House the finger drive of a picking robot's hand; ten a year, in damp air. Datum: the servo's output axis at its front face; x forward, y across, z up.

- Servo: M2.5 threads at y = ±11, z = -8 and 32.
- Crank: 20.5 mm hub, then a 32 mm disc from x = 6.5 to 11.5.
- Two finger carriages, x = 15.9 to 35.9, reach y = ±44.3 (±44.6 while the plate goes on) and, with their screws, z = 14.
- Front plate: 104 × 41 mm, back face at x = 37.2, 2.5 mm screws at y = ±48.5, z = ±14. It has a 3.2 mm hole at y = -47.5 and a slot at +47.5. Its foot closes the underside from x = 17.9 forward.

The plate brings the carriages with it, and their pins, which reach back to x = 12.4, must find two link eyes, 3 mm wide, at x = 12.2 to 15.2, y = ±30.2, z = 0. Someone has to hold and see those eyes from outside.

Loads: 0.75 kg, 125 mm ahead of the servo, and 0.65 N m about the axis.

A thin box with holes on several sides, ten a year, suits PA12 powder printing. It is 104 × 41 mm, like the plate, with a 3 mm back and a 2.4 mm top. The room inside reaches y = ±45, 0.7 mm past the carriages at work and 0.4 mm past them while the plate goes on. That leaves side walls 7 mm thick, enough for the heat-set inserts that take the plate's screws.

The servo's upper threads, at z = 32, lie above the box, so a hump rises over them; two 5.4 mm holes let the key through, and run out of its sloping roof as open slots from x = 16 forward. Using all four threads spreads the load over 40 mm: 7.4 N × 0.125 m / 0.040 m = 23 N on a pair of screws. The back has a 22 mm hole for the crank's hub.

For the blind joint, two 3 mm pegs guide the plate before the pins arrive. Two 3.1 mm holes in the back, at y = ±30.2, take guide pins that hold the eyes, and a window in each side shows them. The underside is open for the plate's foot.

The model, in CadQuery:

```python
"""Gripper body, drawn from an origin on the servo's output axis, 44.5 mm behind its front face. Houses crank, links and carriages; the face plate closes its front and underside, and is on its two pegs before the carriers' pins reach the links.
For that step the fingers stand at the ends of their slot, and a 3 mm guide pin through each hole in the back holds a link's eye in line, in view of the side window."""

import math
import cadquery as cq

SIDES = (-1, 1)
SHEET = 2.28
CLEAR = {2: 2.2, 2.5: 2.7, 3: 3.4, 4: 4.5, 5: 5.5}
INSERT_SEAT = {2.5: (3.5, 7), 4: (5, 7.5)}  # diameter and depth for a heat-set insert
SMALL = dict(wide=28.5, head=11.25, tail=35.25, deep=34, corner=(11, (8, -32)), side=((-4, -28), (-11, -23)), end=8, socket=(-16, -29),
             horn_d=20.5, horn=2.3, boss=8, circle=16, thread=2)
GRIP_SERVO_X = 44.5
BODY_HALF = 52
BODY_HIGH = 20.5
BODY_ROOM = 45
BODY_WALL = 2.4
BODY_BACK = 3
FACE_X = 84
HUMP_HALF = 16
HUMP_FOOT = 28
HUMP_TOPS = (37.5, 31)
FACE_SCREW = (48.5, 14)
FACE_PEG, FACE_PEG_Y = (3, 4.5), 47.5
SIDE_WINDOW = [(50, 7), (57, 7), (64, -13), (55, -13)]
CRANK_R = 12
LINK_LENGTH = 25
CRANK_SHUT = 130
CRANK_SWING = 75
CRANK_HUB_D = 20.5
CRANK_HUB = 4.2
CRANK_DISC = 5
PIN_D = 3
LINK_ROOM = 4.4
SLOT_SPARE = 0.3
CRANK_X = GRIP_SERVO_X + SMALL["horn"]
LINK_X = CRANK_X + CRANK_HUB + CRANK_DISC + LINK_ROOM / 2
RAIL_SIZE = (9, 89, 6.5)
CARRIER = (20, 19.05, 12.7)  # 3/4 x 1/2 inch flat bar
RAIL_X = LINK_X + LINK_ROOM / 2 + CARRIER[0] / 2


def slide_at(angle):
    """How far a carriage stands from the middle at that crank angle."""
    a = math.radians(angle)
    return CRANK_R * math.cos(a) + math.sqrt(LINK_LENGTH ** 2 - (CRANK_R * math.sin(a)) ** 2)


CARRIAGE_Y = slide_at(CRANK_SHUT)
FINGER_TRAVEL = slide_at(CRANK_SHUT - CRANK_SWING) - CARRIAGE_Y


def rods(x, spots, d, length):
    """Round rods along X from these points (y, z); a negative length runs toward -X."""
    return cq.Workplane("YZ", origin=(x, 0, 0)).pushPoints(spots).circle(d / 2).extrude(length)


BODY_SCREWS = [(s * SMALL["corner"][0], -y) for y in SMALL["corner"][1] for s in SIDES]
FACE_SCREWS = [(a * FACE_SCREW[0], b * FACE_SCREW[1]) for a in SIDES for b in SIDES]
FLOOR_X = RAIL_X - RAIL_SIZE[0] + 1
FACE_PEGS = [(s * FACE_PEG_Y, 0) for s in SIDES]
GUIDE_HOLES = [(s * (CARRIAGE_Y + FINGER_TRAVEL + SLOT_SPARE), 0) for s in SIDES]

front, inside = FACE_X - SHEET, BODY_HIGH - BODY_WALL
back = GRIP_SERVO_X + BODY_BACK


def hump_section(top, wall):
    points = [(wall - HUMP_FOOT, inside - wall), (HUMP_FOOT - wall, inside - wall),
              (HUMP_HALF - wall / 2, top - wall), (wall / 2 - HUMP_HALF, top - wall)]
    return cq.Sketch().polygon(points + points[:1]).vertices(">Y").fillet(4)


def hump(xs, tops, wall=0):
    return (
        cq.Workplane("YZ", origin=(xs[0], 0, 0))
        .placeSketch(
            hump_section(tops[0], wall),
            hump_section(tops[1], wall).moved(cq.Location(cq.Vector(0, 0, xs[1] - xs[0]))),
        )
        .loft()
    )


body = (
    cq.Workplane("YZ", origin=(GRIP_SERVO_X, 0, 0))
    .rect(2 * BODY_HALF, 2 * BODY_HIGH)
    .extrude(front - GRIP_SERVO_X)
    .edges("|X").fillet(4)
    .faces("<X").edges().chamfer(1.5)
    .union(hump((GRIP_SERVO_X, front), HUMP_TOPS))
)

room = (
    cq.Workplane("YZ", origin=(back, 0, 0))
    .center(0, -0.1)
    .rect(2 * BODY_ROOM, 2 * inside + 0.2)
    .extrude(front)
    .edges("|X").fillet(1)
)
hump_room = hump((back, front - BODY_WALL), (HUMP_TOPS[0] - 0.6, HUMP_TOPS[1] + 0.4), BODY_WALL)
underside = cq.Workplane(origin=(FLOOR_X - 0.4, -BODY_ROOM, -BODY_HIGH)).box(
    front - FLOOR_X + 0.4, 2 * BODY_ROOM, BODY_HIGH, centered=False
)
window = (
    cq.Workplane("XZ")
    .polyline(SIDE_WINDOW).close()
    .extrude(BODY_HALF, both=True)
    .edges("|Y").fillet(2)
)

insert_d, insert_depth = INSERT_SEAT[2.5]
result = (
    body
    .cut(room)
    .cut(hump_room)
    .cut(underside)
    .cut(rods(GRIP_SERVO_X, [(0, 0)], CRANK_HUB_D + 1.5, BODY_BACK))
    .cut(rods(back, BODY_SCREWS, CLEAR[2.5] + 0.1, -BODY_BACK))
    .cut(rods(back, [p for p in BODY_SCREWS if p[1] > 0], 5.4, front))  # for the key
    .cut(rods(front, FACE_SCREWS, insert_d, -insert_depth))
    .cut(rods(GRIP_SERVO_X, GUIDE_HOLES, PIN_D + 0.1, BODY_BACK))
    .cut(window)
    .union(rods(front, FACE_PEGS, *FACE_PEG))
    .faces(">X").edges().chamfer(0.5)
)
```
